Dust from a router's hood has to reach a hose that doesn't follow the router up and down. Design the moving half of a telescopic joint.

Zero is the top of the hood's steel plate, which has a 125.7 mm hole for the dust. A fixed sleeve hangs above it, with 136.7 mm bore and 400 mm length; when the router is fully up, the sleeve's lower edge is at 10 mm. A felt ring 2 mm thick and 20 mm high is glued inside that edge and should rub lightly on your part. The router goes down by 350 mm in all, and the joint must stay closed there too. A soft hose starts at the sleeve's top and bends away. Wood chips fly through at speed. 250 a year.

Length is the main question. With the router down, the sleeve's edge is 360 mm above the hood, and its felt reaches to 380 mm. I make the duct 400 mm long, so the whole felt still rubs on it with 20 mm to spare. With the router up, its top stays 10 mm inside the sleeve and can't catch the hose.

The outside diameter is 133.35 mm. That leaves 1.7 mm all round in the sleeve, so the 2 mm felt is squeezed a little and closes the gap without gripping. The bore is 130.35 mm, wider than the hole in the hood, so chips meet no step facing them.

It is a thin-walled S235 tube, 1.5 mm thick, sawn square and welded to the hood's plate. Steel stands the chips, and the joint needs no further machining. Paint protects it.

The model, in CadQuery:

```python
"""Router duct."""

import cadquery as cq

INCH = 25.4
Z_STROKE = 250
DUCT_T = 1.5
SPIGOT_D = 5.5 * INCH
CUFF = 50
ROUTER_STROKE = 100
DUCT_LS = (Z_STROKE + ROUTER_STROKE + CUFF, Z_STROKE + CUFF)

HOOD_DUCT_D = SPIGOT_D - INCH / 4

result = (
    cq.Workplane("XY")
    .circle(HOOD_DUCT_D / 2)
    .circle(HOOD_DUCT_D / 2 - DUCT_T)
    .extrude(DUCT_LS[0])
)
```
